Sizes here run along the arm from its hinge axis, outward, and down from the seam with the arm's upper half. The part is the lower half of a quadcopter's folding arm, with a rotor hanging below its end: the rotor's axis is 53.5 mm along and 1.75 mm out, with a gear of 5.45 mm radius 1.2 to 2.8 mm down, a 2.4 × 1.6 mm bush from 3.7 mm down that takes about 0.3 N from the gear, and a hub turning 9.5 mm down. A motor 7 mm across lies in the seam from 30.5 to 46.5 mm along, with two 0.55 mm leads to the hinge, and a 3 × 7 mm ball plunger starts 3.35 mm from the hinge at 20° outward; the hinge has a 5 mm disc with a 6.6 mm rim, over a 5.5 mm radius lug 2.5 mm down that stops the arm folded and 120° open, and 60,000 a year are wanted.

The gear lies below the motor's axis, so the pod has to be deeper than the beam: 6.1 mm against 4.5 mm. Its inside radius of 5.75 mm at the seam narrows with the draft to 5.70 mm at the gear's underside, which leaves 0.25 mm round the gear. A boss carries the bush and ends 7.3 mm down, 2.2 mm above the turning hub.

ABS is moulded into one piece with the cradle ribs, the plunger's seat and the bush seat, each slightly tight so that the bought parts don't rattle. Two shoulders at the hinge meet the lug's straight edges and form both stops.

Two screws go up into the other half. Their heads sit in wells, only 1.0 mm below the seam, so short screws still reach well into it. At the motor's far end, two small bridges outside the walls catch hooks of the upper half.

A rib beside the outer screw closes to 0.5 mm on the 0.55 mm leads, so that a tug doesn't reach the motor. Slots under the motor let its heat out.

The model, in CadQuery:

```python
"""Rear right trough, the arm's lower half. The hinge axis is the origin, x runs along the arm, and z = 0 is the seam, with the part below it.
The functions draw outward as +y; the mirroring at the end turns it to -y."""

from math import acos, asin, atan2, cos, degrees, hypot, radians, sin, tan
import cadquery as cq

WALL = 1.0
SKIN = 1.2  # the pod's floor and the wall round the bush
THIN = 0.9  # the leads' rib, the walls of the plunger's seat and the bridges for the hooks
DRAFT = 1.0
RIB_DRAFT = 0.6
GAP = 0.2  # between mouldings that move
CLEAR_D = 1.6
HEAD_ROOM_D = 3.0
WELL_D = 4.8
LUG, REACH, OFFSET, HEEL, HEEL_R = 5.5, 53.5, 1.75, 5.7, 3
STOP, DETENT, SCREWS = 25, 20, (16, 24.5)
ARM_W, ARM_H, ARM_CHAMFER, ARM_WALL, ARM_SIDE = 9.4, 9.0, 1.1, 1.0, 1.1
TONGUE = 2.45
SLOT, SLOT_FROM, SLOT_TO = TONGUE - ARM_WALL, 150, 6.2  # the lead slot: half height, the angle where it begins, the x where it ends
POD_R, POD_DEPTH, POD_EDGE = 6.75, 6.1, 0.7
POD_BOSS_D, POD_BOSS_H = 3.6, 1.2
TIP_AT, TIP_BLEND, TIP_PIN_AT, TIP_PIN_D = 6.9, 0.5, 7.3, 1.3
CLIP_AT = 8.2
CLIP_W = 2.0
CLIP_BRIDGE = 1.3
CLIP_PLAY = 0.04
CLIP_FACE = 4.9
CLIP_L = 2.5
VENTS, VENT_AT, VENT_PITCH, VENT_L, VENT_W = 3, 18.7, 2.6, 6.2, 1.0
LEAD_GRIP = 0.5
DISC_D, DISC_COLLAR_D, DISC_T = 6.6, 5.0, 1.6
BEARING_D, BEARING_FACE = 7.2, DISC_T / 2 + GAP  # the thick ring round each tongue's bore
SLEEVE_D = 3
SLEEVE_L = 7
SLEEVE_CRUSH = 0.06
SLEEVE_AT = DISC_D / 2 + 0.05  # the plunger's own push widens this gap by the hinge's play
MOTOR_D = 7
MOTOR_L = 16
MOTOR_AT = 7
CRADLES, CRUSH, BUSH_CRUSH = (12.3, 20), 0.09, 0.06  # the cradle ribs, which the arm's screws and hooks draw shut on the motor, and the flats of the bush seats are this much too tight, and crush
BUSH_D = 2.4
BUSH_L = 1.6
BUSH_BOTTOM = -3.7
SHAFT_D = 1.2


def lean(height, angle=DRAFT):
    return abs(height) * tan(radians(angle))


def polar(r, angle):
    return r * cos(radians(angle)), r * sin(radians(angle))


def block(x, length, side, inner, outer, depth):
    """A block on one side of the arm, from the seam down."""
    y = OFFSET + side * (inner + outer) / 2
    return cq.Workplane("XY", origin=(x, y, 0)).rect(length, outer - inner).extrude(-depth)


def rib(x0, x1, y0, y1, root, tip):
    """A drafted rib or block that has these sizes at its tip."""
    d = lean(tip - root, RIB_DRAFT)
    return (
        cq.Workplane("XY", origin=((x0 + x1) / 2, (y0 + y1) / 2, root))
        .rect(x1 - x0 + 2 * d, y1 - y0 + 2 * d)
        .workplane(offset=tip - root)
        .rect(x1 - x0, y1 - y0)
        .loft(ruled=True)
    )


def turned(profile, x=0, y=0):
    """A profile in radius and z, turned about the upright through x, y."""
    return cq.Workplane("XZ").polyline(profile).close().revolve(360, (0, 0), (0, 1)).translate((x, y, 0))


def boss(x, y, d, root, tip):
    """A drafted boss, or the pin that cores a hole, of diameter d at its tip."""
    return turned([(0, root), (d / 2 + lean(tip - root, RIB_DRAFT), root), (d / 2, tip), (0, tip)], x, y)


def bore(x, y, d, mouth, end, lead=0.0):
    """A straight hole down from its mouth, with a lead-in."""
    entry = [(d / 2 + lead, mouth), (d / 2, mouth - lead)] if lead else [(d / 2, mouth)]
    return turned([(0, mouth), *entry, (d / 2, end), (0, end)], x, y)


def rod(d, start, end, y=0):
    """A rod along x, at the height of the seam."""
    return cq.Workplane("YZ", origin=(start, y, 0)).circle(d / 2).extrude(end - start)


def arm_outline(inset, z, end):
    inner, outer = OFFSET - ARM_W / 2 + inset, OFFSET + ARM_W / 2 - inset
    heel_y, r = OFFSET + ARM_W / 2 - HEEL_R, LUG - inset
    normal = degrees(atan2(heel_y, HEEL) + acos((LUG - HEEL_R) / hypot(HEEL, heel_y)))

    def on_heel(angle):
        x, y = polar(HEEL_R - inset, angle)
        return HEEL + x, heel_y + y

    neck = polar(r, degrees(asin(inner / r)))
    return (
        cq.Workplane("XY", origin=(0, 0, z))
        .moveTo(*neck)
        .lineTo(end, inner)
        .lineTo(end, outer)
        .lineTo(*on_heel(90))
        .threePointArc(on_heel((90 + normal) / 2), on_heel(normal))
        .lineTo(*polar(r, normal))
        .threePointArc(polar(r, 250), neck)
        .close()
        .val()
    )


def beam(wall, end):
    """The lower half of the arm's beam, or with a wall the room in it."""
    top, edge, side = ARM_H / 2 - wall, ARM_CHAMFER - 0.55 * wall, wall * ARM_SIDE / ARM_WALL
    levels = [(0, side), (top - edge, side + lean(top - edge)), (top, side + lean(top - edge) + edge)]
    wires = [arm_outline(inset, -z, end - (lean(z) if wall else 0)) for z, inset in levels]
    return cq.Workplane(obj=cq.Solid.makeLoft(wires, True))


def lug_room(grow, floor):
    """What the lug sweeps as the arm folds. Its two straight sides are the arm's stops."""
    r = LUG + 0.02 + grow
    touch = polar(r, STOP)
    dx, dy = polar(16, STOP + 90)
    far = (touch[0] + dx, touch[1] + dy)
    sweep = (
        cq.Workplane("XY", origin=(0, 0, -floor))
        .polyline([(r, -12), (r, 0), (0, 0), touch, far, (-20, far[1]), (-20, -12)])
        .close()
        .extrude(-4)
    )
    return cq.Workplane("XY", origin=(0, 0, -floor)).circle(LUG + GAP + grow).extrude(-4).union(sweep)


def lead_slot():
    """The slot round the tongue, through which the motor's leads reach the body."""
    inside = OFFSET - ARM_W / 2 + 1.3
    points = [(0, 0), polar(9, SLOT_FROM), (-8, -8), (SLOT_TO, -8), (SLOT_TO, inside), (2, inside)]
    return cq.Workplane("XY").polyline(points).close().extrude(-SLOT)


def pod():
    depth = POD_DEPTH
    body = turned([(0, 0), (POD_R, 0), (POD_R - lean(depth), -depth), (0, -depth)]).faces("<Z").edges().fillet(POD_EDGE)
    r, top = POD_BOSS_D / 2, depth + POD_BOSS_H
    body = body.union(turned([(0, -depth), (r + 0.25, -depth), (r, -depth - 0.25), (r - 0.02, 0.2 - top), (r - 0.2, -top), (0, -top)]))
    r, height = 2.0, 3.8  # the lug that holds the tip's pin
    tip = boss(TIP_AT, 0, 2 * (r - lean(height, RIB_DRAFT)), 0, -height)
    body = body.union(tip.faces("<Z").edges().fillet(0.25))

    def joins_tip(edge):
        p = edge.positionAt(0.5)
        return abs(hypot(p.x, p.y) - POD_R) < 0.12 and 0.1 < -p.z < height + 0.01 and p.x > 0

    return body.edges().filter(joins_tip).fillet(TIP_BLEND).translate((REACH, OFFSET, 0))


def arm_half():
    """Skin, tongue, the plunger's seat, the leads' grip, motor cradle and bush seat."""
    motor_front = REACH - MOTOR_AT
    motor_rear = motor_front - MOTOR_L
    across, root = (OFFSET - ARM_W / 2, OFFSET + ARM_W / 2), -ARM_H / 2
    seat = SLEEVE_AT + SLEEVE_L

    room = beam(ARM_WALL, motor_front).cut(lug_room(ARM_WALL, SLOT)).union(lead_slot())
    for at in CRADLES:
        room = room.cut(rib(REACH - at - ARM_SIDE / 2, REACH - at + ARM_SIDE / 2, *across, root, 0))
    room = room.cut(rib(motor_rear - 0.1 - ARM_SIDE, motor_rear - 0.1, *across, root, -2.4))
    plunger_seat = rib(SLEEVE_AT + 0.05, seat + THIN, -SLEEVE_D / 2 - THIN, SLEEVE_D + THIN, root, 0)
    room = room.cut(plunger_seat.rotate((0, 0, 0), (0, 0, 1), DETENT))
    room = room.cut(rib(SCREWS[1] - THIN / 2, SCREWS[1] + THIN / 2, across[0], OFFSET, root, -LEAD_GRIP))
    for x in SCREWS:
        room = room.cut(boss(x, OFFSET, WELL_D, root, 0))

    inside, floor = POD_R - ARM_WALL, SKIN - POD_DEPTH
    thrust = BUSH_BOTTOM
    hub_r = BUSH_D / 2 + SKIN
    sleeve = rod(SLEEVE_D - SLEEVE_CRUSH, DISC_COLLAR_D / 2 - 0.5, seat).rotate((0, 0, 0), (0, 0, 1), DETENT)
    pod_room = turned(
        [(0, 0), (inside, 0), (inside - lean(floor), floor + 0.3), (inside - 0.4, floor), (hub_r, floor), (hub_r, thrust - 0.2), (0, thrust - 0.2)],
        REACH,
        OFFSET,
    )
    bush_corner_r = (BUSH_D - BUSH_CRUSH) / 2 / cos(radians(30))
    bush_seat = (
        cq.Workplane("XY", origin=(REACH, OFFSET, thrust))
        .polyline([polar(bush_corner_r, 60 * i) for i in range(6)])
        .close()
        .extrude(-BUSH_L)
    )
    return (
        beam(0, REACH)
        .cut(lug_room(0, TONGUE))
        .union(pod())
        .cut(room)
        .union(bore(0, 0, BEARING_D, -BEARING_FACE, -SLOT))
        .cut(bore(0, 0, DISC_D + 2 * GAP, 0, -BEARING_FACE))  # room for the disc's rim
        .cut(sleeve)
        .cut(pod_room)
        .cut(bush_seat)
        .cut(bore(REACH, OFFSET, BUSH_D - 0.2, thrust - 0.2, thrust - 0.6, 0.3))
        .cut(bore(REACH, OFFSET, SHAFT_D + 0.5, 0, -9))
        .cut(rod(MOTOR_D - CRUSH, motor_rear - 0.05, motor_front, OFFSET))
        .cut(rod(4.2, motor_front - 1, REACH - 4, OFFSET))
        .cut(bore(0, 0, DISC_COLLAR_D + GAP, -BEARING_FACE, -4, GAP))
    )


def vents():
    """Slots under the motor."""
    return (
        cq.Workplane("XY", origin=(REACH - VENT_AT, OFFSET, -ARM_H / 2))
        .rarray(VENT_PITCH, 1, VENTS, 1)
        .slot2D(VENT_L, VENT_W, 90)
        .extrude(ARM_WALL + 0.1)
    )


def clip_notch(side):
    return block(REACH - CLIP_AT, CLIP_W + 0.2, side, 3.5, CLIP_FACE + CLIP_PLAY, CLIP_L + GAP)


def arm_trough():
    trough = arm_half().cut(vents())
    for side in (-1, 1):
        bridge = block(REACH - CLIP_AT, CLIP_W + 2 * ARM_SIDE, side, ARM_W / 2 - 0.3, CLIP_FACE + CLIP_PLAY + THIN, CLIP_BRIDGE)
        trough = trough.union(bridge).cut(clip_notch(side))
    trough = trough.cut(bore(REACH + TIP_PIN_AT, OFFSET, TIP_PIN_D - 0.03, 0, -2.7, 0.15))
    for at in SCREWS:
        trough = trough.cut(boss(at, OFFSET, HEAD_ROOM_D - 0.1, -ARM_H / 2 - 0.1, -WALL))
        trough = trough.cut(bore(at, OFFSET, CLEAR_D, 0, -2))
    return trough


part = arm_trough()

result = part.mirror("XZ")
```
